- Bearing for the thin steel pins of the two fastest compound gears in a servo.
- Pin: hardened, 1.96 mm across, at least 2.1 long from the gear's end face, with a 0.3 mm chamfer.
- Held in a 3.2 mm hole in glass-filled nylon. At the tightest place the nylon is 1.7 mm thick, with the motor's face right behind it.
- The gear's end face rests on it with 0.1 mm of end play; that face is 0.7 mm from the nylon.
- Up to 5,670 rpm at light load; about 0.22 kN on the pin for two seconds when the servo stalls.
- Grease at assembly, none later.
- 90,000 a year, three in each servo.

A steel pin at 5,670 rpm would soon wear bare nylon, so it gets a sleeve of free-cutting brass, turned and reamed from bar.

The bore is 2.0, which gives 0.04 mm of play on the pin. The body is made 3.24 for the 3.2 hole and stays in by its press.

The flange does two jobs: it stops the bush at the right depth, and it is the gear's thrust face. Its 0.6 mm and the end play fill the 0.7 mm gap. At 4.4 across, it keeps the rubbing off the nylon.

Below the flange the body is 1.6 long, just short of the 1.7 mm wall, so it can't touch the motor. About 1.6 mm of the pin bears fully, which makes 220 / (2 × 1.6) = 69 MPa at stall. Brass takes that with the pin at rest.

The part in CadQuery (millimetres):

```python
"""Flanged bush."""

import cadquery as cq

JOURNAL_D = {1: (2, 2), 2: (2, 2), 3: (2.5, 2.5), 4: (4, 3)}
bore, d, length = JOURNAL_D[1][0], 3.2, 2.2
flange_d, flange_h = 4.4, 0.6  # its flange is the gear's thrust face
BUSH_PRESS = 0.04  # on the diameter, over the hole in the nylon

inner_chamfer, outer_chamfer = 0.1, 0.2
a, i, o = bore / 2, inner_chamfer, outer_chamfer

# A flange is at the upper end.
body, rim, neck = (d + BUSH_PRESS) / 2, flange_d / 2, length - flange_h

# The half section of a round piece, from (radius, z).
points = [
    (a, i),
    (a + i, 0),
    (body - o, 0),
    (body, o),
    (body, neck),
    (rim, neck),
    (rim, length - o),
    (rim - o, length),
    (a + i, length),
    (a, length - i),
]

result = cq.Workplane("XZ").polyline(points).close().revolve(360, (0, 0), (0, 1))
```
